- Carries the right foot of a seated rider, from the case of the right front wheel drive.
- Datum: wheel axle; distances ahead, up, and inward from the mounting part's outer face. The whole part is mounted 8° toes-up at driving height and turns with the leg: with the seat raised by 210 mm it slopes 24° toes-down. Sizes are in its own frame.
- Mounting: the drive's case has a flat face 10 mm inward, a 116 mm spigot, and M6 screws on a 128 mm circle. Three are free for this part, at 42.9° above straight ahead and 2.2° and 47.2° below it.
- The tyre's side is 3 mm outside the outer face.
- The drive's case reaches 70 mm from the axle and must stay clear.
- The sole rests 90 mm above the axle, from about 120 to 275 mm ahead. The chair's middle is 293 mm inward.
- Load: the rider stands on it, 1,000 N at 197 ahead and 100 inward.
- Wet shoes. 100 a year.

One piece of 10 mm sheet does both jobs: an upright ear on the drive and a level tread, with a single bend between them. At 100 a year, laser and press brake need no tool, and 5052-H32 bends without cracking at an 18 mm inside radius. The brake needs sheet to 80 mm from the outer corner on both sides of the bend, and the finished outline falls short of that in three places: from 44 to 78 mm ahead there is no tread beyond the bend, and from 44 to 57, over the spigot's cut-out, and from about 130 to 165 the ear is too short to lie on the die. So the laser leaves spare sheet in all three, to those 80 mm, and the plate is sawn to outline after bending. None of the spare can stay: at the heel the thigh would meet it when the knee folds shut, over the cut-out the spigot needs its room, and in front it would meet a stair before the tyre does. The program builds the finished plate, so the blank is more than its plain unfolding. The arc round the spigot is then milled, and the top screw hole, which the bend would pull out of round, drilled.

The ear wraps the front of the spigot and takes the three screws. Its 10 mm fill the space up to the case's face. The tread's underside passes 10 mm above the case, then reaches 211 mm inward; its heel is cut back to 78 mm ahead, and to 120 further in.

The weak place is just past the bend, where the tread is about 90 mm wide. There 1,000 N x 70 mm gives 47 MPa of bending. The load also stands about 75 mm ahead of that section and twists it, for roughly 66 MPa together. The alloy yields near 190.

Five slots, 92 x 18 mm, give wet soles an edge to grip.

The plate carries a foot only near driving height. It is level once the seat has risen 55 mm, but by then lies about 80 mm further from the seat, where many a foot no longer reaches it; at 210 mm it slopes 24° toes-down and lies about 325 mm further from the seat, so the foot slides or hangs off. Above driving height the feet need a rest that rises with the seat; without one, the chair must not lift a rider higher, nor take one up stairs, which it climbs with the seat 120 mm up. This is open: a plate on the wheel drive cannot follow the seat, so no shape of this part cures it, and the chair has no other foot rest. The lead engineer has to choose between a rest carried by the body, a new piece that might also replace this one, and a chair that lifts no rider above driving height and takes none up stairs. Until then the second holds.

The model, in CadQuery:

```python
"""Right foot plate."""

import math
import cadquery as cq

TYRE_D = 300
AXLE_FRONT = -300
HIP_Z = 490
HIP_FRONT = -200
THIGH_L = 325
WHEEL_X = 295
CLEAR = {3: 3.4, 4: 4.5, 5: 5.5, 6: 6.6, 8: 9.0}
SPIGOT_D = 116
MOUNT_R = 64
GAP, SEAT_T = 2, 10  # from the wheel's seat on the drive to this part's outer face; from there to the flat face of the case
HEAD_Z = GAP + SEAT_T
FOOT_T, FOOT_BEND_R, FOOT_Z = 10, 18, 90  # top of the plate above the axle
FOOT_TILT = 8  # toes up at driving height; the leg tips them down as the seat rises, past level after 55 mm
FOOT_FROM, FOOT_HEEL, FOOT_STEP, FOOT_EAR, FOOT_TO = 44, 78, 120, 165, 275  # ahead of the axle
FOOT_HEEL_X, FOOT_TOE_X, FOOT_TIP_X = 185, 195, 82
FOOT_SLOT, FOOT_SLOT_PITCH, FOOT_SLOTS = (92, 18), 28, 5  # for grip


def polar(r, angles):
    return [(r * math.cos(math.radians(a)), r * math.sin(math.radians(a))) for a in angles]


def stance(hip_y, wheel_y, rise=0):
    """The thigh's angle behind plumb, and the angle between thigh and shank."""
    ahead, drop = hip_y - wheel_y, HIP_Z + rise - TYRE_D / 2
    half = math.degrees(math.asin(math.hypot(ahead, drop) / 2 / THIGH_L))
    return 90 - half - math.degrees(math.atan2(ahead, drop)), 2 * half


FRONT_THIGH, FRONT_KNEE = stance(HIP_FRONT, AXLE_FRONT)
SHANK_RISE = FRONT_THIGH + FRONT_KNEE - 90  # of the front shanks, from wheel to knee
FOOT_HOLES = polar(MOUNT_R, [180 - SHANK_RISE - FOOT_TILT - a for a in (112.5, 157.5, 202.5)])  # ahead of the axle, from above it to below
FOOT_X = WHEEL_X - HEAD_Z + FOOT_T  # outer face


def foot_ear():
    """The foot plate's ear on the wheel drive: x ahead of the axle, y up."""
    top = FOOT_Z - FOOT_T - FOOT_BEND_R
    ear = (
        cq.Workplane("XY")
        .polyline([(FOOT_FROM, top), (FOOT_FROM - 10, top - 10), (FOOT_FROM - 10, -58), (56, -58), (FOOT_EAR - 30, top - 45), (FOOT_EAR, top)])
        .close()
        .extrude(FOOT_T)
    )
    spigot = cq.Workplane("XY").circle(SPIGOT_D / 2 + 0.3).extrude(FOOT_T)
    holes = cq.Workplane("XY").pushPoints(FOOT_HOLES).circle(CLEAR[6] / 2).extrude(FOOT_T)
    return ear.cut(spigot).cut(holes)


def foot_tread():
    """The foot plate's tread: x ahead of the axle, z inward from the outer face."""
    root, heel, tip = FOOT_T + FOOT_BEND_R, FOOT_X - FOOT_HEEL_X, FOOT_X - FOOT_TIP_X
    tread = (
        cq.Workplane("XZ", origin=(0, FOOT_Z, 0))
        .polyline([(FOOT_FROM, root), (FOOT_EAR, root), (FOOT_TO, FOOT_X - FOOT_TOE_X), (FOOT_TO, tip), (FOOT_STEP, tip), (FOOT_STEP, heel + 10), (FOOT_HEEL, heel - 10), (FOOT_HEEL, root + 2)])
        .close()
        .extrude(FOOT_T)
        .edges("|Y")
        .filter(lambda e: e.Center().z > root + 1)
        .fillet(14)
    )
    slots = (
        cq.Workplane("XZ", origin=((FOOT_STEP + FOOT_TO) / 2, FOOT_Z, tip - 12 - FOOT_SLOT[0] / 2))
        .rarray(FOOT_SLOT_PITCH, 1, FOOT_SLOTS, 1)
        .slot2D(*FOOT_SLOT, angle=90)
        .extrude(FOOT_T)
    )
    return tread.cut(slots)


def foot_bend():
    """The quarter bend that joins the ear to the tread."""
    y, z = FOOT_Z - FOOT_T - FOOT_BEND_R, FOOT_T + FOOT_BEND_R
    inner, outer = FOOT_BEND_R, FOOT_BEND_R + FOOT_T
    k = math.sqrt(0.5)
    return (
        cq.Workplane("YZ", origin=(FOOT_FROM, 0, 0))
        .moveTo(y, z - outer)
        .lineTo(y, z - inner)
        .threePointArc((y + inner * k, z - inner * k), (y + inner, z))
        .lineTo(y + outer, z)
        .threePointArc((y + outer * k, z - outer * k), (y, z - outer))
        .close()
        .extrude(FOOT_EAR - FOOT_FROM)
    )


def make_left_foot_plate():
    """x ahead, y up, z inward from the outer face. This is the finished plate: its blank keeps spare sheet beside the bend until it is bent."""
    return foot_ear().union(foot_bend()).union(foot_tread())


def make_right_foot_plate():
    """The left one mirrored: x runs back from the axle, so ahead is -x; y up, z inward from the outer face."""
    return make_left_foot_plate().mirror("YZ")


result = make_right_foot_plate()
```
